- Rear wall of a tool chest that also holds up the chest's rear edge.
- Origin: the chest's lower rear edge, at mid-width. The chest is 428 mm wide and 484 mm high, and its top, bottom and sides end flush at the rear, to be welded on.
- The cart's floor lies 50 mm below the origin. It is 3.04 mm thick and has two holes for M8, 180 mm to each side and 14 mm behind the origin.
- Those screws can be reached only from under the floor.
- A partition stands 30 mm behind the origin.
- Load: up to 400 N down, from three full drawers; a small upward pull when all are open.
- 300 chests are made a year, for indoor workshops.

The chest's front stands on a rail, but its rear hangs 50 mm above the floor. Instead of adding feet, I let the back wall run down past the chest and turn it outward into a flange. One sheet of 1.21 mm DC01, laser cut and bent once, then closes the rear and supports it.

The 50 mm strip below the chest is the part that could buckle. Taken as pinned at both edges, it holds π² x 210,000 x 63 / 50² = 52 kN, far above 400 N.

The flange is 25 mm deep and ends 5 mm before the partition. Its two 9 mm holes lie over those in the floor. Weld nuts on the flange take M8 screws from below, so nobody has to reach behind the chest. Powder coating follows welding.

The model, in CadQuery:

```python
"""Chest back."""

import cadquery as cq

SIDES = (-1, 1)
CLEAR = {2.5: 2.9, 3: 3.4, 4: 4.5, 5: 5.5, 6: 6.6, 8: 9}
THIN_T = 1.21
RAIL_H = 50
CHEST_W = 428
CHEST_H = 484
CHEST_FOOT_X = 180
CHEST_FOOT = 14

back = (
    cq.Workplane("YZ")
    .moveTo(0, CHEST_H)
    .lineTo(0, 2 * THIN_T - RAIL_H)
    .tangentArcPoint((2 * THIN_T, -RAIL_H), relative=False)
    .lineTo(CHEST_FOOT + 11, -RAIL_H)
    .lineTo(CHEST_FOOT + 11, THIN_T - RAIL_H)
    .lineTo(2 * THIN_T, THIN_T - RAIL_H)
    .tangentArcPoint((THIN_T, 2 * THIN_T - RAIL_H), relative=False)
    .lineTo(THIN_T, CHEST_H)
    .close()
    .extrude(CHEST_W / 2, both=True)
)

holes = (
    cq.Workplane("XY", origin=(0, 0, -RAIL_H))
    .pushPoints([(s * CHEST_FOOT_X, CHEST_FOOT) for s in SIDES])
    .circle(CLEAR[8] / 2)
    .extrude(THIN_T)
)

result = back.cut(holes)
```
